Please close the underside and nose of a tracked robot's hull against stones. Datum midway between the axles; x forward, y up, mm. The ground is at y −104.

The hull walls stand 74 apart. Their lower edge runs at y −62 to x 250, rises at 45° to (305, −7), then goes straight up to the deck at y 100. Six cross bars, 12 square, have their undersides at y −60.5, centred at x −240 to 225 in steps of 93. A nose bar has its front face at x 303.5, centred at y 45. Each of the seven has M4 threads at 14 to either side of the middle. A rear bar, of the same section and at the same height as the six, begins at x −276.5 and reaches back to the door, whose inner face is at x −288.5.

It must come off from below for service. The whole robot, 390 N, may rest on a stone between two of the lower bars; dents are acceptable. Two a year.

One strip follows floor, slope and nose, so there is no seam for a stone to catch on the way forward. It is laser cut from 1.5 mm 5052-H32, which takes the two 45° bends at a 2 mm inside radius, and fills the depth between the bars and the walls' edge exactly.

The free span between the lower bars is 81 mm. If the bars hold the strip's ends, 390 N in the middle gives 390 × 81 / 8 = 3.9 N m. On a section of 73.4 × 1.5² / 6 = 27.5 mm³ that is 144 MPa, below yield. A sharp stone, or one on the longer span at the nose, will still dent it, which the brief allows.

At 73.4 mm wide it has 0.3 mm on each side and drops out between the walls. Fourteen 4.5 mm holes match the bars. It ends 0.5 mm ahead of the door and 0.5 mm under the deck.

The strip runs on under the rear bar, to x −288. If it stopped short of that bar, at x −274, it would hang free for 28 mm behind the last bar that holds it, and 390 N at its edge would give 390 × 28 = 10.9 N m, or 397 MPa, twice the yield of 193 MPa: it would fold up and open the hull. In reverse a stone could also catch that edge. With the rear bar behind it, the free span there is 30.5 mm, and even with its ends free to turn, 390 N in the middle gives 390 × 30.5 / 4 = 3.0 N m, or 108 MPa. No screw holds the strip to the rear bar, but a stone presses it against the bar, and the door's lower edge, level with the strip's underside, covers its end in reverse.

The part in CadQuery (millimetres):

```python
"""Belly pan."""

import math

import cadquery as cq

CLEAR = {3: 3.4, 4: 4.5, 5: 5.5, 6: 6.6, 8: 9, 12: 12.5}
HULL_OUT, WALL_T, SKIN_T, BAR = 40, 3, 1.5, 12
HULL_IN = HULL_OUT - WALL_T
HULL_BACK, HULL_NOSE, HULL_FLOOR, NOSE_SLOPE = -290, 305, -62, 55
DECK_LEVEL = 100
PAN_W = 2 * HULL_IN - 0.6
PAN_BACK = HULL_BACK + SKIN_T + 0.5  # the rear bar backs this end, and the door covers its edge
BAR_INSET = SKIN_T + BAR / 2
ACROSS_BAR = (-14, 14)
FLOOR_BARS = [(x, HULL_FLOOR + BAR_INSET) for x in range(-240, 226, 93)]
NOSE_BAR = (HULL_NOSE - BAR_INSET, 45)
BEND_R = 2

floor, nose = HULL_FLOOR + SKIN_T / 2, HULL_NOSE - SKIN_T / 2
miter = SKIN_T / 2 * math.tan(math.radians(22.5))  # both bends turn 45 degrees
outer = [
    (nose - NOSE_SLOPE + miter, HULL_FLOOR),
    (HULL_NOSE, floor + NOSE_SLOPE - miter),
]
inner = [
    (nose - NOSE_SLOPE - miter, HULL_FLOOR + SKIN_T),
    (HULL_NOSE - SKIN_T, floor + NOSE_SLOPE + miter),
]


def bends(corners):
    """Selects the edges across the sheet at two corners of its section."""
    first, second = [cq.selectors.NearestToPointSelector((x, y, 0)) for x, y in corners]
    return first + second


pan = (
    cq.Workplane("XY")
    .polyline([
        (PAN_BACK, HULL_FLOOR),
        *outer,
        (HULL_NOSE, DECK_LEVEL - 0.5),
        (HULL_NOSE - SKIN_T, DECK_LEVEL - 0.5),
        *reversed(inner),
        (PAN_BACK, HULL_FLOOR + SKIN_T),
    ])
    .close()
    .extrude(PAN_W / 2, both=True)
    .edges(bends(outer)).fillet(BEND_R + SKIN_T)
    .edges(bends(inner)).fillet(BEND_R)
)

floor_holes = (
    cq.Workplane("XZ", origin=(0, HULL_FLOOR, 0))
    .pushPoints([(x, z) for x, _ in FLOOR_BARS for z in ACROSS_BAR])
    .circle(CLEAR[4] / 2)
    .extrude(-SKIN_T)
)
nose_holes = (
    cq.Workplane("YZ", origin=(HULL_NOSE, 0, 0))
    .pushPoints([(NOSE_BAR[1], z) for z in ACROSS_BAR])
    .circle(CLEAR[4] / 2)
    .extrude(-SKIN_T)
)

result = pan.cut(floor_holes).cut(nose_holes)
```
